- Anchors the 2 mm steel wire that keeps a removable locking pin from getting lost.
- Sits on a flat machined face, held by one M5 screw, which is the datum.
- The wire leaves from a point 13 mm to the right. The face runs on beneath it, to about 23 mm.
- Two M12 screw heads, 18 mm across, stand on the same face at 15 mm right and 15 mm up or down, so the way between them is 12 mm wide.
- A fitter may tug on the wire: allow 200 N.
- Weld shop air, handled with gloves. One per unit, 300 a year.

A flat drop-shaped tab does this without a bend. Round the screw it is 12 mm wide, with a 5.5 mm hole and enough metal under the head. It tapers to 6 mm at the eye, which leaves about 3 mm to the screw heads on either side.

The eye is 2.6 mm, wide enough for the 2 mm wire. If the tab lay flat on the face, that would close the eye from below and the wire couldn't pass. So three M5 washers under the tab, 3 mm together, lift it clear. The metal beside the eye is 1.7 mm wide on each side and 3 mm thick, about 10 mm² together, so a 200 N tug along the tab gives some 20 MPa.

A tug straight off the face is worse, and sets the thickness. It bends the tab at the edge of the screw's head, 8.75 mm from the eye, where the tab is 10.3 mm wide: 1,750 N mm. In 1.5 mm sheet that would be some 450 MPa. 304 yields at about 210, so such a tab would bend up. I made it 3 mm thick, which brings this down to some 113 MPa. With the washers that takes an M5 x 12 screw, which has 6 mm in the thread.

I cut it by laser from 304 stainless sheet, which needs no tool and no coating. Tumbling takes the sharp edges off, for the wire's sake and the fitter's gloves.

The part in FreeCAD (millimetres):

```python
"""Lanyard tab."""

import math
import FreeCAD as App
import Part
from FreeCAD import Vector

CLEAR = {3: 3.4, 4: 4.5, 5: 5.5, 6: 6.6, 8: 9, 10: 11, 12: 13}
TAB_T, TAB_L, TAB_R, TAB_EYE_D = 3, 13, (6, 3), 2.6  # thick enough for a tug straight off the face; three M5 washers under it let the wire pass below the eye


def polar(radius, angle):
    return Vector(radius * math.cos(math.radians(angle)), radius * math.sin(math.radians(angle)), 0)


def lanyard_tab_outline():
    lean = math.degrees(math.acos((TAB_R[0] - TAB_R[1]) / TAB_L))
    eye = [Vector(TAB_L, 0, 0) + polar(TAB_R[1], a) for a in (lean, 0, -lean)]
    return Part.Wire([
        Part.Arc(polar(TAB_R[0], lean), Vector(-TAB_R[0], 0, 0), polar(TAB_R[0], -lean)).toShape(),
        Part.LineSegment(polar(TAB_R[0], -lean), eye[2]).toShape(),
        Part.Arc(eye[2], eye[1], eye[0]).toShape(),
        Part.LineSegment(eye[0], polar(TAB_R[0], lean)).toShape(),
    ])


tab = Part.Face(lanyard_tab_outline()).extrude(Vector(0, 0, TAB_T))
tab = tab.cut([
    Part.makeCylinder(CLEAR[5] / 2, TAB_T),
    Part.makeCylinder(TAB_EYE_D / 2, TAB_T, Vector(TAB_L, 0, 0)),
])

result = tab
Part.show(result)
```
